This frame carries everything inside a stationary monitoring robot. Measured from the robot's underside and the vertical neck axis, a neck plate sits on it at height 302 mm and a foot cover under it at 22, each on four M4 screws 53 to the sides and 38 to front and rear. Circuit boards of 120 × 90, 112 × 80 and 112 × 44 stand upright with their backs 58 behind the axis, middles at heights 242, 144 and 76, and holes 5 from their edges. Four 45 mm M4 wall spacers, on a 75 mm square centred at height 96, end 115 behind the axis and carry 88 N in all, with 67 N of pull on each upper one. The rear shell's M4 screws lie 70 behind the axis, 48 to each side at heights 291 and 190 and 20 at 42; two of its 14.3 mm towers pass at 44, height 42. Five 3.8 mm leads enter from the left at heights 72 to 120, one with its plug on. The head's leads, a 5.5 mm bundle, are tied to the right side 36 behind the axis at height 150. A 50 mm fan behind the frame, its middle at height 242, draws air through the back wall. 1,500 frames are needed a year.

The frame needs flat seats facing rear, up and down, and steady strength at the wall spacers. One sheet of 1.2 mm galvanised steel gives all of them, laser-cut and bent, with no die to pay for at 1,500 a year.

The back wall's rear face lies 70 behind the axis, so 45 mm spacers end at 115 and 12 mm standoffs put the boards at 58. The sides are bent forward to make a channel 128 wide, 125.6 inside, which clears the 120 mm board by 2.8 on each side. They reach 48 in front of the axis only at top and bottom, where four inward tabs take the M4 clinch nuts. Between those ends they slope back to 24 behind the axis.

Two 18 mm holes let the screw towers through. The left side has five double-D holes, 12 apart, for strain relief bushings. The top one opens to the front edge by a 4.2 mm slot, so the lead with a plug can be laid in sideways.

CAD program (build123d, mm):

```python
"""Chassis."""

from build123d import *

CLEAR_M4 = 4.5
CLINCH_M4 = 5.4
STANDOFF_M3 = 4.2
HEXAGON_STANDOFF_MALE_L = 45  # length of the hexagon, the height that it gives
STRAIN_RELIEF_BUSH_HOLE = 8  # panel hole, diameter
STRAIN_RELIEF_BUSH_FLATS = 7.3  # panel hole, across its two flats
HUMP_Y = 110  # the rear shell's back
SHELL_SCREWS = [(s * x, z) for x, z in ((96, 309), (81, 188), (44, 42)) for s in (1, -1)]
VESA = 75
VESA_Z = 96
VESA_L = HEXAGON_STANDOFF_MALE_L
VESA_PROUD = 5  # a wall plate seats on the wall spacers, so far behind the rear shell's back: clear of shell, leads and head, with room for the fan's air
VESA_HOLES = [(s * VESA / 2, VESA_Z + t * VESA / 2) for s in (1, -1) for t in (1, -1)]
SHEET = 1.2
BEND_R = 1.2
CHASSIS_Y, CHASSIS_HALF, CHASSIS_FOOT, CHASSIS_TOP = HUMP_Y + VESA_PROUD - VESA_L - SHEET, 64, 22, 302
CHASSIS_SIDE_Y, CHASSIS_TAB_Y, CHASSIS_TAB, CHASSIS_STEP, CHASSIS_GUSSET = 24, 48, 20, 4, 55
TAB_SCREWS = [(s * 53, t * 38) for s in (1, -1) for t in (1, -1)]  # neck plate above, bottom cap below
CHASSIS_SCREWS = [(s * x, z) for x, z in ((48, 291), (48, 190), (20, 42)) for s in (1, -1)]
CHASSIS_WINDOWS = [(242, 84, 64), (144, 48, 56), (76, 48, 26)]  # height, width, height of each
WELL_PASS, CHASSIS_ROUND = 18, 5
COMPUTER, IO_BOARD, POWER_BOARD = (120, 90, 242), (112, 80, 144), (112, 44, 76)  # width, height, height of the middle
BOARD_INSET = 5
HARNESS_Z = 96
BUSH_Y, BUSH_PITCH, BUSH_SLOT = 34, 12, 4.2  # each lead has a bushing in the chassis; the network lead, with its plug, enters the top one by a slot
BUSHES = [(BUSH_Y, HARNESS_Z + k * BUSH_PITCH) for k in range(-2, 3)]
BUNDLE = 5.5
STRAP_SLOT = (2, 4)
CHASSIS_ANCHOR = (36, 150)  # y and z on the right side wall


def section_plane(y):
    """The plane at y, seen from the front: sketches on it use x and z."""
    return Plane.XZ.offset(-y)


def side_plane(x):
    """The plane at x: sketches on it use y and z."""
    return Plane.YZ.offset(x)


def pin(at, way, d, length):
    return Solid.make_cylinder(d / 2, length, Plane(at, z_dir=way))


def strap_slots(bundle):
    """Two slots, side by side along x, through which a cable tie holds leads that run along y."""
    with BuildSketch() as slots:
        with GridLocations(bundle + STRAP_SLOT[0], 0, 2, 1):
            Rectangle(*STRAP_SLOT)
    return slots.sketch


def board_holes(board):
    """The four mounting holes of a board, from its middle."""
    return [(s * (board[0] / 2 - BOARD_INSET), t * (board[1] / 2 - BOARD_INSET)) for s in (1, -1) for t in (1, -1)]


BOARD_SCREWS = [(x, board[2] + z) for board in (COMPUTER, IO_BOARD, POWER_BOARD) for x, z in board_holes(board)]
CHASSIS_HOLES = [(BOARD_SCREWS, STANDOFF_M3), (VESA_HOLES, CLINCH_M4), (CHASSIS_SCREWS, CLEAR_M4), (SHELL_SCREWS[-2:], WELL_PASS)]


def chassis_side():
    """Outline of a side wall as (y, z), from the lower tab's bend round the front to the upper one's."""
    low, high, nose = CHASSIS_FOOT + BEND_R + SHEET, CHASSIS_TOP - BEND_R - SHEET, 20
    return [(-CHASSIS_TAB_Y, low), (-CHASSIS_TAB_Y, CHASSIS_FOOT + nose), (CHASSIS_SIDE_Y, CHASSIS_FOOT + CHASSIS_GUSSET),
            (CHASSIS_SIDE_Y, CHASSIS_TOP - CHASSIS_GUSSET), (-CHASSIS_TAB_Y, CHASSIS_TOP - nose), (-CHASSIS_TAB_Y, high)]


def channel(width, depth, thickness, radius):
    """Section of a bent channel, outside sizes; its back lies on the x axis and its legs point to +y."""
    with BuildSketch() as section:
        for inset, mode in ((0, Mode.ADD), (thickness, Mode.SUBTRACT)):
            with Locations((0, depth)):
                RectangleRounded(width - 2 * inset, 2 * (depth - inset), radius + thickness - inset, mode=mode)
        Rectangle(width, depth, align=(Align.CENTER, Align.MIN), mode=Mode.INTERSECT)
    return section.sketch


def bush_holes():
    """The bushings' holes in the left side wall, as (y, z)."""
    with BuildSketch() as holes:
        with Locations(*BUSHES):
            add(double_d(STRAIN_RELIEF_BUSH_HOLE, STRAIN_RELIEF_BUSH_FLATS), rotation=90)
        with Locations(BUSHES[-1]):
            Rectangle(BUSH_Y - CHASSIS_SIDE_Y + 1, BUSH_SLOT, align=(Align.MAX, Align.CENTER))
    return holes.sketch


def double_d(d, flats):
    """A round with two flats, which face x."""
    with BuildSketch() as shape:
        Circle(d / 2)
        Rectangle(flats, d + 1, mode=Mode.INTERSECT)
    return shape.sketch


back, side = CHASSIS_Y + SHEET, chassis_side()
low, high = CHASSIS_FOOT + CHASSIS_STEP, CHASSIS_TOP - CHASSIS_STEP
with BuildPart() as chassis:
    extrude(Plane((0, back, CHASSIS_FOOT), x_dir=(-1, 0, 0), z_dir=(0, 0, 1)) * channel(2 * CHASSIS_HALF, back + CHASSIS_TAB_Y, SHEET, BEND_R), CHASSIS_TOP - CHASSIS_FOOT)
    with BuildSketch(Plane.YZ):
        Polygon(*side, (CHASSIS_TAB_Y, side[-1][1]), (CHASSIS_TAB_Y, high), (back, high), (back, low), (CHASSIS_TAB_Y, low), (CHASSIS_TAB_Y, side[0][1]), align=None)
    extrude(amount=CHASSIS_HALF, both=True, mode=Mode.INTERSECT)
    for z, turn in ((CHASSIS_FOOT, 1), (CHASSIS_TOP, -1)):  # tabs, bent inward
        with BuildSketch(Plane((0, 0, z), x_dir=(turn, 0, 0), z_dir=(0, -1, 0))):
            add(channel(2 * CHASSIS_HALF, 4, SHEET, BEND_R))
            Rectangle(2 * (CHASSIS_HALF - CHASSIS_TAB), 20, mode=Mode.SUBTRACT)
        extrude(amount=CHASSIS_TAB_Y, both=True)
    with BuildSketch(section_plane(back)):
        for spots, d in CHASSIS_HOLES:
            with Locations(*spots):
                Circle(d / 2)
        for z, w, h in CHASSIS_WINDOWS:
            with Locations((0, z)):
                RectangleRounded(w, h, CHASSIS_ROUND)
    extrude(amount=SHEET, mode=Mode.SUBTRACT)
    add([pin((x, y, z - 2), (0, 0, 1), CLINCH_M4, 4) for x, y in TAB_SCREWS for z in (CHASSIS_FOOT, CHASSIS_TOP)], mode=Mode.SUBTRACT)
    extrude(side_plane(CHASSIS_HALF) * bush_holes(), SHEET, dir=(-1, 0, 0), mode=Mode.SUBTRACT)
    extrude(side_plane(-CHASSIS_HALF) * Pos(*CHASSIS_ANCHOR) * strap_slots(BUNDLE), SHEET, dir=(1, 0, 0), mode=Mode.SUBTRACT)

result = chassis.part
```
